- Floor of a drone's equipment bay and nose. Carries about 2 kg of electrics and keeps spray out of the bay from below. The nose may drain past the floor's edge; its board is varnished.
- Datum: bay centre, beams' underside; (X right, Y aft), Z up.
- Four beams, 38.1 mm wide, their middles 171 mm from the bay's centre. Front and rear ones, M5: (±83,±180.5), (±97,±180.5).
- Corner nodes hang 6 mm lower, beyond 115 mm along each beam, with 45° inner faces. Battery hangers start at X ±166.
- Nose cover: inner walls X ±160.4 and, in front, Y −341.4 at Z −2.3, joined by slanted walls through (±71.8,−341.4), (±142.8,−328.6) and (±160.4,−293.4), all leaning in 3°; M4 at Y −248 and −276, Z 15.8, driven from outside.
- Nose ribs, M4: (±72,−235), (±72,−280).
- Power units, M4: (±84,−79), (±84,−43), (±132,−85), (±132,−49), (±18,−58), (±18,8); 4.2 mm tapping screws: (±94,118).
- Circuit board, M3: (±60,−266), (±60,−210).
- Bracket, M4: (70,−305), (114,−305).
- Leads, 20 mm holes: (±132,24), (±132,55); 8 mm: (±112,−228), (±132,82), (12,−200), (−82,45).
- Antenna studs, M8: (±90,−211).
- 50 a year.

One flat plate can close the bay and floor the nose, so I cut it in one piece from 2.28 mm 5052-H32. This alloy bends at an inside radius of one thickness without cracking. The laser makes the outline and the plain holes, and the seats for press-in nuts and standoffs are drilled; no press tool is worth buying for 50 a year.

The only bends are two lips, 30 mm high, for the nose cover. They are bent through 93° instead of 90°, so that they lie flat against the leaning walls. Each is 48 mm long and reaches 10 mm past its two screws. The screws come from outside and nobody can hold a nut behind them, so the lips have 5.4 mm seats for M4 clinch nuts.

Beside the bay the plate ends at X ±160. That laps the side beams by 8 mm and stays 6 mm short of the battery hangers. Its corners are cut at 45° to pass the nodes, with a gap under 1 mm that a seal must cover. The nose stays open round the plate, by 3 to 9 mm at its cover and by about 21 mm at the sides of the front nodes. Water drains there, but spray can also come in, so the electrics in the nose must stand it.

The part in FreeCAD (millimetres):

```python
"""Belly. Z counts from the beams' mid-height, 31.75 above the brief's datum."""

import math

import FreeCAD as App
import Part
from FreeCAD import Vector

CORNERS = ((-1, -1), (1, -1), (1, 1), (-1, 1))
CLEAR = {3: 3.4, 4: 4.5, 5: 5.5, 6: 6.6, 8: 9}  # ISO 273 clearance holes
CLINCH_D = 5.4
STANDOFF_D = 4.2
SKIN = 2.28
FRAME = 171  # centre to the middle of a beam
BEAM_W = 38.1
BEAM_H = 63.5
BEAM_SCREWS = (83, 97)
BEAM_SCREW_OUT = 9.5
FLOOR = -BEAM_H / 2
PLATE_HALF = 160
PLATE_NECK = 113
PLATE_CORNER = 153
RIB_X = 72
RIB_SCREWS = (-235, -280)
NOSE_WALL = 2.6
COVER_DRAFT = 3
NOSE_FRONT = -344
NOSE_HALF = 163
NOSE_RIM = -34
NOSE_SCREWS, NOSE_SCREW_Z = (-248, -276), -16
BRACKET_AT = (92, -305)
HUB_AT = -238
HUB_HOLES = [(x, y) for x in (-60, 60) for y in (-28, 28)]
BAR_AT = 100
CARRIER_SCREWS = ((-94, 18), (94, 18))
FEED_AT = -25
FEED_POST = 11
UNIT_SCREWS = 18
CONTACTOR_X, CONTACTOR_POST, FUSE_X, FUSE_POST = 84, 36, 132, 30
BRANCH_IN = -22
PACK_PORTS = ((FUSE_X, 24), (FUSE_X, 55))
PACK_PORT_D = 20
SOCKET_PORT = (FUSE_X, 82)
LAMP_PORT = (112, -228)
ALTIMETER_AT = (-82, 45)
CAMERA_PORT = (12, -200)
LINK_AT = (90, -211)
UP = Vector(0, 0, 1)
DOWN = Vector(0, 0, -1)
EAST = Vector(1, 0, 0)


def plan(corners):
    """A face through corners (x, y) or (x, y, radius)."""
    spots = [Vector(corner[0], corner[1], 0) for corner in corners]
    runs = []
    for i, corner in enumerate(corners):
        spot = spots[i]
        if len(corner) == 2:
            runs.append([spot])
            continue
        radius = corner[2]
        back = (spots[i - 1] - spot).normalize()
        ahead = (spots[(i + 1) % len(spots)] - spot).normalize()
        half = back.getAngle(ahead) / 2
        reach = radius / math.tan(half)
        middle = (back + ahead).normalize() * (radius / math.sin(half) - radius)
        runs.append([spot + back * reach, spot + middle, spot + ahead * reach])
    edges = []
    for last, run in zip([runs[-1]] + runs[:-1], runs):
        edges.append(Part.LineSegment(last[-1], run[0]).toShape())
        if len(run) == 3:
            edges.append(Part.Arc(*run).toShape())
    return Part.Face(Part.Wire(edges))


def both_sides(half, axis="x"):
    """The corners of an outline that is symmetric in x (or y), from those of one half."""
    return [*half, *[(-c[0], *c[1:]) if axis == "x" else (c[0], -c[1], *c[2:]) for c in reversed(half)]]


def holes(d, depth, points, way=DOWN):
    return [Part.makeCylinder(d / 2, depth, Vector(*point), way) for point in points]


def at_z(spots, z):
    return [(x, y, z) for x, y in spots]


def mirrored(spots):
    return [(side * spot[0], *spot[1:]) for side in (-1, 1) for spot in spots]


def bent(thickness, width, height, placement, length, angle=90):
    """A channel of sheet, open toward +y of its placement: width over the webs' roots, bent at one thickness."""
    lean, radius = math.tan(math.radians(angle - 90)), thickness
    half, wall = width / 2, thickness / math.cos(math.radians(angle - 90))
    outline = both_sides([(half, 0, radius + thickness), (half - lean * height, height)])
    outline[2:2] = [(half - lean * height - wall, height), (half - lean * thickness - wall, thickness, radius),
                    (wall + lean * thickness - half, thickness, radius), (wall + lean * height - half, height)]
    channel = plan(outline).extrude(UP * length)
    channel.Placement = placement
    return channel


CROSS_SCREWS = [(x * at, y * (FRAME + BEAM_SCREW_OUT)) for x, y in CORNERS for at in BEAM_SCREWS]
FRAME_EDGE = FRAME + BEAM_W / 2
PLATE_WAIST = both_sides([(PLATE_NECK, -PLATE_CORNER), (PLATE_CORNER, -PLATE_NECK), (PLATE_HALF, -PLATE_NECK)], "y")
BELLY_Z = FLOOR - SKIN
LIP_HALF, LIP_H, LIP_FROM, LIP_TO = NOSE_HALF - NOSE_WALL, 30, -238, -286
SKIRT_OUT = (math.cos(math.radians(COVER_DRAFT)), 0, math.sin(math.radians(COVER_DRAFT)))
SKIRT_SCREWS = [(NOSE_HALF - (NOSE_SCREW_Z - NOSE_RIM) * math.tan(math.radians(COVER_DRAFT)), y, NOSE_SCREW_Z) for y in NOSE_SCREWS]
LINK_Y = FEED_AT - 2 * CONTACTOR_POST
CONTACTOR_AT, FUSE_AT = (CONTACTOR_X, LINK_Y + CONTACTOR_POST), (FUSE_X, LINK_Y + FUSE_POST)
BLOCKS_AT = [FEED_AT + end * (FEED_POST - BRANCH_IN) for end in (-1, 1)]
UNIT_HOLES = [(x, y + end * UNIT_SCREWS) for x, y in mirrored([CONTACTOR_AT, FUSE_AT]) for end in (-1, 1)] + mirrored([(UNIT_SCREWS, y) for y in BLOCKS_AT])
CARRIER_HOLES, RIB_HOLES = [(x, BAR_AT + y) for x, y in CARRIER_SCREWS], mirrored([(RIB_X, y) for y in RIB_SCREWS])
BRACKET_HOLES = [(-22, 0), (22, 0)]


def skirt_holes(d):
    cylinders = []
    for side in (-1, 1):
        way = Vector(-side * SKIRT_OUT[0], 0, -SKIRT_OUT[2])
        cylinders += holes(d, 8, [Vector(side * x, y, z) - way for x, y, z in SKIRT_SCREWS], way)
    return cylinders


# Floor of the frame and of the nose, with a lip at each side for the nose cover
edge = LIP_HALF - 8
outline = [(68, NOSE_FRONT + 6), (134, NOSE_FRONT + 19), (edge, LIP_TO - 4), (edge, LIP_FROM + 4), (PLATE_NECK, -196), *PLATE_WAIST, (PLATE_NECK, FRAME_EDGE)]
belly = plan(both_sides(outline)).translated(UP * BELLY_Z).extrude(UP * SKIN)
lip_placement = App.Placement(Vector(0, LIP_FROM, BELLY_Z), App.Rotation(EAST, 90))
belly = belly.fuse(bent(SKIN, 2 * LIP_HALF, LIP_H, lip_placement, LIP_FROM - LIP_TO, 90 + COVER_DRAFT)).removeSplitter()

cuts = skirt_holes(CLINCH_D)
cuts += holes(CLEAR[5], SKIN, at_z(CROSS_SCREWS, FLOOR))
cuts += holes(CLEAR[4], SKIN, at_z([*UNIT_HOLES, *CARRIER_HOLES, *RIB_HOLES, *[(BRACKET_AT[0] + x, BRACKET_AT[1] + y) for x, y in BRACKET_HOLES]], FLOOR))
cuts += holes(STANDOFF_D, SKIN, [(x, HUB_AT + y, FLOOR) for x, y in HUB_HOLES])
cuts += holes(PACK_PORT_D, SKIN, at_z(mirrored(PACK_PORTS), FLOOR))
cuts += holes(8, SKIN, at_z([*mirrored([LAMP_PORT, SOCKET_PORT]), CAMERA_PORT, ALTIMETER_AT], FLOOR))
cuts += holes(8.4, SKIN, at_z(mirrored([LINK_AT]), FLOOR))

result = belly.cut(cuts).removeSplitter()
Part.show(result)
```
